On the side plate of a tipping waste tray there is a curved slot in which a fixed stop screw travels 64 degrees each way, and fingers must be kept out of it. Taking the tilt axis on the plate's outer face as datum, the slot lies toward the tray and reaches 28.8 mm out, the screw's 12 mm washer runs at 21 mm radius and its head stands 6 mm proud, a 10 mm pin head on the axis stands 6.1 mm proud, and round it lies the 18 mm flange of a bearing, 1.1 mm thick, which must be kept from working outward. The plate is round to 33 mm and has M3 threads 24 mm to each side, 10 mm away from the tray; spilled drink runs over it all, and 150 are wanted a year.

At 150 a year a mould isn't worth making for a shallow cap with bosses and a ring inside, so it is sintered from PA12.

It is 32 mm in radius, just inside the plate's edge, and its 30 mm pocket covers the slot through the whole travel. The pocket is 7 mm deep, which clears both heads by about 1 mm; with a 2 mm roof the cap stands 9 mm high. Its outer edge is rounded 2 mm.

An inner ring, 14 to 18 mm across, comes down to 1.1 mm above the plate. There it meets the bearing's flange and holds it in, without touching the turning pin head.

Two 10 mm bosses take the screws, with the heads sunk 4 mm. A notch 4 mm wide and 3 mm high, at the lowest point when the tray is level, lets liquid out.

The model, in build123d:

```python
"""Stop cover. Shuts the tilt stop's slot against fingers, and holds the tilt bearing in by its flange. It lies on the tray's side plate at z = 0, and drains at +y."""

import math
from build123d import *

CLEAR = {2: 2.4, 2.2: 2.5, 2.5: 2.9, 2.9: 3.2, 3: 3.4, 4: 4.5, 5: 5.5, 6: 6.6}  # clearance hole by screw
DRILL_POINT = 118
TILT_BEARING = (8, 16, 5)
FLANGE_H = 1
FLANGE_W = 1.1
STOP_COVER_R, STOP_COVER_H, STOP_COVER_WALL, STOP_COVER_GRIP = 32, 9, 2, 5
STOP_COVER_SCREWS = [(side * 24, 10) for side in (-1, 1)]  # from the tilt axis, away from the tray
UP = (Align.CENTER, Align.CENTER, Align.MIN)
DOWN = (Align.CENTER, Align.CENTER, Align.MAX)


def drill(places, diameter, depth, point=False):
    """A hole down from each place, with the drill's point if it is blind."""
    with Locations(*places):
        Cylinder(diameter / 2, depth, align=DOWN, mode=Mode.SUBTRACT)
        if point:
            with Locations((0, 0, -depth)):
                Cone(0, diameter / 2, diameter / 2 / math.tan(math.radians(DRILL_POINT / 2)), align=DOWN, mode=Mode.SUBTRACT)


room = STOP_COVER_H - STOP_COVER_WALL
seats = [(*at, STOP_COVER_H) for at in STOP_COVER_SCREWS]
with BuildPart() as part:
    Cylinder(STOP_COVER_R, STOP_COVER_H, align=UP)
    fillet(part.edges().group_by(Axis.Z)[-1], STOP_COVER_WALL)
    with BuildSketch():
        Circle(STOP_COVER_R - STOP_COVER_WALL)
        with Locations(*STOP_COVER_SCREWS):
            Circle(5, mode=Mode.SUBTRACT)
    extrude(amount=room, mode=Mode.SUBTRACT)
    with BuildSketch(Plane.XY.offset(room)):
        Circle(TILT_BEARING[1] / 2 + FLANGE_H)
        Circle(TILT_BEARING[1] / 2 - FLANGE_H, mode=Mode.SUBTRACT)
    extrude(amount=FLANGE_W - room)
    with Locations((0, STOP_COVER_R)):
        Box(4, 4 * STOP_COVER_WALL, 3, align=UP, mode=Mode.SUBTRACT)
    drill(seats, CLEAR[3], STOP_COVER_H)
    drill(seats, 2 * CLEAR[3], STOP_COVER_H - STOP_COVER_GRIP)

result = part.part
```
